On the outside of a soccer robot's left thigh, a plate holds the knee drive and passes its reaction, 130 N m at peak, up to a block inside the thigh; a second plate, on the drive's rear, shares it. Datum is the knee axis and the drive's output face, in front of which the shin's arm turns: the drive's 80 mm nose ends at a shoulder 7 mm behind that face, with eight M4 threads on a 90 mm circle and a 3 mm pin on the same circle, midway between two of them and 30° behind the top, and the block's side is level with the shoulder and has three M5 threads 59 mm above the axis, at 4 mm behind and 14 and 32 mm ahead. Over the plate juts the block's disc, its underside 67.5 mm above the axis. Two covers need M3 threads at 36 mm ahead and 49 mm up, and at 11 mm behind and 53 mm up; the yearly need is 200.

Drive and block mate on one plane, so this is a flat 6 mm plate, milled from 7075. That fills the 7 mm behind the output face but for 1 mm, which keeps the turning arm clear. The M4 heads are sunk by 2.4 mm for the same reason.

Round the nose a 104 mm disc leaves a ring 12 mm wide. The eight screws share 130 / (8 × 0.045) = 360 N each, and a blind hole in the inner face takes the pin that sets the drive's angle. From the disc the outline runs straight up to a 54 mm wide end over the block.

The three M5 screws are the weaker joint. If this plate took the whole 130 N m, the outer two, 36 mm apart, would see 3.6 kN each, or 250 MPa in shear. They hold, but by themselves their 5.5 mm holes would allow a shift of 0.25 mm, since friction gives way at peak torque: at 7 kN of preload and a friction of 0.15 each screw grips with about 1 kN, so the outer two hold 38 N m, or 76 N m together with the second plate's.

The plate therefore has holes for two 4 mm hardened dowels in the block, 59 mm above the axis and 5 and 23 mm ahead: the first a close fit, the other a slot along the row. Friction leaves them 54 N m, or 3 kN each. They can take the whole 130 N m, at 7.2 kN each: that is 575 MPa in shear, which hardened steel bears, and about 350 MPa on the walls of the plate's holes, where 7075 yields at 500. The plate's end stops 0.3 mm below the disc, so that the dowels and not the disc set its height.

The block's designer is asked for the two dowels, 12 mm long and pressed in to stand 5.5 mm proud, and the second plate's designer to end that plate 0.3 mm below the disc too. This plate goes on last, from the side, while the second plate's M5 screws are still loose: with both plates already on the drive, it could not slide up over the block past the dowels. One of the M3 screws that hold the hip's yaw drive on the disc has to wait for it: 14 mm ahead of the axis, its head hangs 3 mm below the disc, in the way of the plate's end. It goes in from below once the plate is on, and before the middle M5 screw, whose head would bar it.

CAD program (CadQuery, mm):

```python
"""Left outer thigh plate.

The origin is on the knee axis, in the drive's output face: x forward, y down, z outward.
The thigh's own points (x, z) have z up, and count from the hip's yaw flange, 14 ahead of the knee axis and 134 above it."""

import math
import cadquery as cq

KNEE_BACK = 14
THIGH = 134
CLEAR = {4: 4.5, 5: 5.5}
SPOT = {4: 8}  # counterbores
LEAD_IN = 0.3
PINNED = 0.02
DOWELS = {3: (8, 2.5)}  # ISO 8734: length, and how much of it stands proud
DOWEL_SLOT = (5, 4 + 2 * PINNED)  # takes the second of two dowels, so that their pitch needn't match
NOSE_Z = -1  # front of the plate that the housing's nose sits in
MEDIUM_RIM_Z = 3 + 0.5 - 62  # outer face of the cap's rim
LARGE_NOSE_D = 80
LARGE_MOUNT = (90, 8)  # bolt circle, holes
DISC_R, HIP_PLATE = 52, 6  # plates on the large actuators
KNEE_PLUG_TURN = 60
BLOCK_DISC = 8
BLOCK_X = 27
BLOCK_SCREWS = (-18, 0, 18)
BLOCK_SCREW_Z = -75
BLOCK_DOWELS = (-9, 9)  # in the row of the block's screws
END_GAP = 0.3  # below the block's disc, so that the dowels set the plate's height
COVER_SCREWS = [(22, -85), (-25, -81)]
BLOCK_Z = MEDIUM_RIM_Z - BLOCK_DISC  # underside of the block's disc


def polar(r, degrees):
    a = math.radians(degrees)
    return r * math.cos(a), r * math.sin(a)


def circle_of(d, count, start):
    """Evenly spaced points."""
    return [polar(d / 2, start + 360 * k / count) for k in range(count)]


def belt(wheels, z):
    """A closed wire wrapped anticlockwise round circles (x, y, radius)."""
    runs = []
    for (x0, y0, r0), (x1, y1, r1) in zip(wheels, wheels[1:] + wheels[:1]):
        a = math.atan2(y1 - y0, x1 - x0) - math.acos((r0 - r1) / math.hypot(x1 - x0, y1 - y0))
        runs.append((a, (x0 + r0 * math.cos(a), y0 + r0 * math.sin(a)), (x1 + r1 * math.cos(a), y1 + r1 * math.sin(a))))
    wire = cq.Workplane("XY", origin=(0, 0, z)).moveTo(*runs[-1][2])
    for k, ((x, y, r), (a, start, end)) in enumerate(zip(wheels, runs)):
        middle = a - (a - runs[k - 1][0]) % math.tau / 2
        wire = wire.threePointArc((x + r * math.cos(middle), y + r * math.sin(middle)), start).lineTo(*end)
    return wire.close()


def blind(x, y, z, d, depth, point=0.18):
    """A cutter for a drilled hole that goes up from z."""
    return (
        cq.Workplane("XZ", origin=(x, y, z))
        .polyline([(0, 0), (d / 2, 0), (d / 2, depth), (0, depth + point * d)])
        .close()
        .revolve(360, (0, 0, 0), (0, 1, 0))
    )


def from_knee(points):
    """Points (x, z) of the thigh as the knee actuator has them."""
    return [(x + KNEE_BACK, -(z + THIGH), *rest) for x, z, *rest in points]


end = BLOCK_Z - END_GAP
wheels = from_knee([(-KNEE_BACK, -THIGH, DISC_R), (4 - BLOCK_X, end - 4, 4), (BLOCK_X - 4, end - 4, 4)])
close, loose = from_knee([(x, BLOCK_SCREW_Z) for x in BLOCK_DOWELS])

# The plate, with the bore for the actuator's nose and its lead-in
plate = (
    belt(wheels, NOSE_Z)
    .extrude(-HIP_PLATE)
    .pushPoints([(0, 0)])
    .hole(LARGE_NOSE_D)
    .faces("<Z")
    .edges(cq.selectors.RadiusNthSelector(1))
    .chamfer(LEAD_IN)
)

# Screws of the actuator, the block and the cover
plate = (
    plate.pushPoints(circle_of(*LARGE_MOUNT, 180 / LARGE_MOUNT[1] + KNEE_PLUG_TURN))
    .cboreHole(CLEAR[4], SPOT[4], 2.4)
    .pushPoints(from_knee([(x, BLOCK_SCREW_Z) for x in BLOCK_SCREWS]))
    .hole(CLEAR[5])
    .pushPoints(from_knee(COVER_SCREWS))
    .hole(3)
)

# Dowels of the block
plate = (
    plate.pushPoints([close])
    .hole(4 + PINNED)
    .pushPoints([loose])
    .slot2D(*DOWEL_SLOT)
    .cutThruAll()
)

# The dowel in the actuator's shoulder, under the plug
x, y = polar(LARGE_MOUNT[0] / 2, 180 + KNEE_PLUG_TURN)
plate = plate.cut(blind(x, y, NOSE_Z - HIP_PLATE, 3 + PINNED, DOWELS[3][1] + 1))

result = plate
```
